Users swap this battery by hand, so its case must enter a quadcopter's bay one way only, lock, and release by thumb from below. Millimetres from the middle of its lower front edge, y rearward, z up.

- Bay: floor z 0, roof z 19.2, 30.4 between its sides at the roof and 30.2 at the floor, open behind.
- Rails on the floor: x ±10, 1 wide, 1.6 high, from the front to y 55.5.
- Latch: a bar across the floor, y 49.5 to 52.5; a hole 12 wide and 3.7 long before it, a thumb opening behind.
- Cell: 25.5 x 52 x 10.2, may swell by 8 %.
- Charger board: 27.4 x 20 x 0.8, top z 14.8, at the front; power socket 10 wide at x 3, micro-USB mouth 8 wide at x −7.8.
- Lid: joined for good at z 18, 1 thick; a post under it, at x −3, y 57.6, reaches down to z 4.1 and stops the latch when it is pressed.

Count on daily swaps and 100,000 cases a year.

Two grooves, 1.25 mm wide, run on the bay's rails with 0.125 mm of play a side. They are flared at the front and closed at the rear, so a reversed or inverted pack stops against the rails.

ABS suits both the spring and a welded lid, and injection moulding forms the latch in one piece with the floor. The latch is a tongue 27.6 mm long and 12 mm wide that tapers from 1.9 to 1.0 mm. To free the 1.2 mm barb it strains by at most 1.5 x 1.9 x 1.2 / 17.3² = 1.1 % at the root, which ABS should bear repeatedly; the swaps are to be tested. Two ribs under its end give the thumb a grip.

The cell lies on the ridges over the grooves, at z 2.9, clear of the tongue at rest. That leaves 0.9 mm under the charger board, enough for 8 % of swelling. When the thumb frees the barb, the tongue rises to about z 2.7 under the cell's rear end, 0.2 mm short of it. Pressed harder, it meets the lid's post about where it would touch the cell, so the swaps are to be tested with a swollen cell too. Posts along the walls carry the board, and notches in the front rim pass both sockets.

The model, in CadQuery:

```python
"""Battery case."""

import math
import cadquery as cq

WALL = 1  # ABS shells
PLAY, STACK = 0.2, 0.4  # clearance between two moulded pieces, and across a stack of them
PACK_L, PACK_W, PACK_H, LATCH_H = 62, 30, 19, 2
PACK_Y = -24
PACK_WALL, PACK_DRAFT, PACK_CORNER = 1.1, 0.75, 2
LATCH_W, LATCH_ROOT, LATCH_CATCH, LATCH_TIP = 12, 32, 49.3, 59.6  # a tongue in the pack's floor
LATCH_T = 1.9
LATCH_TIP_T = 1
LATCH_BARB = 1.2
RAIL_X, RAIL_W, RAIL_H, RAIL_END_Y = 10, 1, 1.6, 31.5  # rails on the bay's floor guide and key the pack
GROOVE_W, GROOVE_H = RAIL_W + 0.25, RAIL_H + 0.3
CELL, CELL_TERRACE = (25.5, 52, 10.2), 3
CHARGER_L = 20
CHARGER_T = 0.8
CHARGER_Z = 14
POWER_X = 3
POWER_W = 10
USB_X = -7.8
USB_FLARE = (8, 0.6, 2.95)


def outline(width, length, corner=0):
    sketch = cq.Sketch().rect(width, length)
    return sketch.vertices().fillet(corner) if corner else sketch


def block(width, length, z0, z1, places=((0, 0),), draft=0.75, corner=0):
    """Ribs, pads or pockets, width x length at z0, that narrow toward z1."""
    inset = abs(z1 - z0) * math.tan(math.radians(draft))
    start = outline(width, length, corner)
    end = outline(width - 2 * inset, length - 2 * inset, corner - inset if corner else 0)
    solid = (
        cq.Workplane("XY", origin=(0, 0, z0))
        .placeSketch(start, end.moved(cq.Location(cq.Vector(0, 0, z1 - z0))))
        .loft(ruled=True)
        .val()
    )
    return cq.Workplane("XY").pushPoints(places).eachpoint(lambda loc: solid.moved(loc))


def across(points, width):
    """A polygon of (y, z), drawn out along x."""
    return cq.Workplane("YZ").polyline(points).close().extrude(width / 2, both=True)


CASE_H = PACK_H - WALL
CHARGER_Y = PACK_WALL + PLAY + CHARGER_L / 2
CELL_FRONT, CELL_Z = PACK_WALL + 0.6, GROOVE_H + WALL  # it lies on the ridges over the grooves, clear of the latch, with room to swell under the charger board
CELL_REAR = CELL_FRONT + CELL[1] - CELL_TERRACE


def grooves(grow=0):
    """For the bay's rails: flared at the front and closed at the rear, so that the pack enters one way only."""
    half, end = GROOVE_W / 2 + grow, RAIL_END_Y - PACK_Y + 1 + grow
    side = [(half + 0.8, -1), (half + 0.8, PACK_WALL + 0.5), (half, 5), (half, end)]
    groove = (
        cq.Workplane("XY")
        .polyline(side + [(-x, y) for x, y in side[::-1]])
        .close()
        .extrude(GROOVE_H + grow, taper=1)
    )
    return groove.translate((-RAIL_X, 0, 0)).union(groove.translate((RAIL_X, 0, 0)))


def case_body(inset=0):
    body = block(
        PACK_W - 2 * inset,
        PACK_L - 2 * inset,
        CASE_H,
        min(inset, WALL),
        [(0, PACK_L / 2)],
        PACK_DRAFT,
        PACK_CORNER - inset / 2,
    )
    return body.cut(grooves(min(inset, WALL)))


def case_notches():
    """For the power socket and the mouth of the charging socket."""
    top = CHARGER_Z + CHARGER_T
    return [
        block(width, 3, sill, PACK_H, [(x, 0.5)], -0.5)
        for x, width, sill in (
            (POWER_X, POWER_W + PLAY, top - 0.1),
            (USB_X, USB_FLARE[0] + 0.3, top - STACK),
        )
    ]


def make_battery_case():
    inner = CELL[0] / 2 + PLAY
    root = across(
        [
            (LATCH_ROOT - 9, 0),
            (LATCH_ROOT, 0),
            (LATCH_ROOT, LATCH_T),
            (LATCH_ROOT - 6, LATCH_T),
            (LATCH_ROOT - 9, WALL),
        ],
        2 * RAIL_X,
    )  # stiffens the latch's root
    cell_stops = (
        cq.Workplane("XY")
        .pushPoints([(side * RAIL_X, CELL_REAR + PLAY + PACK_WALL / 2) for side in (-1, 1)])
        .rect(2.4, PACK_WALL)
        .extrude(CELL_Z + 3)
    )
    ribs = (
        root
        .union(block(2, PACK_WALL, CHARGER_Z, 0, [(side * (inner + 1.15), y) for side in (-1, 1) for y in (6, CHARGER_L - 2)], -0.5))
        .union(block(2, PACK_WALL, CHARGER_Z + 2, 0, [(side * (inner + 1.15), CHARGER_Y + CHARGER_L / 2 + 0.15 + PACK_WALL / 2) for side in (-1, 1)], -0.5))
        .union(cell_stops)
        .intersect(case_body(WALL / 2))
    )

    case = case_body().cut(case_body(PACK_WALL)).union(ribs)
    for notch in case_notches():
        case = case.cut(notch)

    # the latch: a tapered tongue in a window of the floor, with its barb and the thumb's ribs
    window = (
        cq.Workplane("XY")
        .center(0, (LATCH_TIP + 1 + LATCH_ROOT) / 2)
        .rect(LATCH_W + 2, LATCH_TIP + 1 - LATCH_ROOT)
        .extrude(WALL)
    )
    case = (
        case.cut(window)
        .union(across([(LATCH_ROOT, 0), (LATCH_TIP, 0), (LATCH_TIP, LATCH_TIP_T), (LATCH_ROOT, LATCH_T)], LATCH_W))
        .union(across([(LATCH_CATCH - 3, 0), (LATCH_CATCH - 0.5, -LATCH_BARB), (LATCH_CATCH, -LATCH_BARB), (LATCH_CATCH, 0)], LATCH_W - 1))
        .union(block(LATCH_W - 1, 1.2, 0, -LATCH_H, [(0, LATCH_TIP - 0.8 - 2.4 * k) for k in range(2)], 2))
    )

    # ribs to pull it by
    grip = block(0.8, 1, CASE_H, 3, [(side * PACK_W / 2, PACK_L - PACK_CORNER - 0.6 - 1.9 * k) for side in (-1, 1) for k in range(2)], 0.5)
    return case.union(grip)


result = make_battery_case()
```
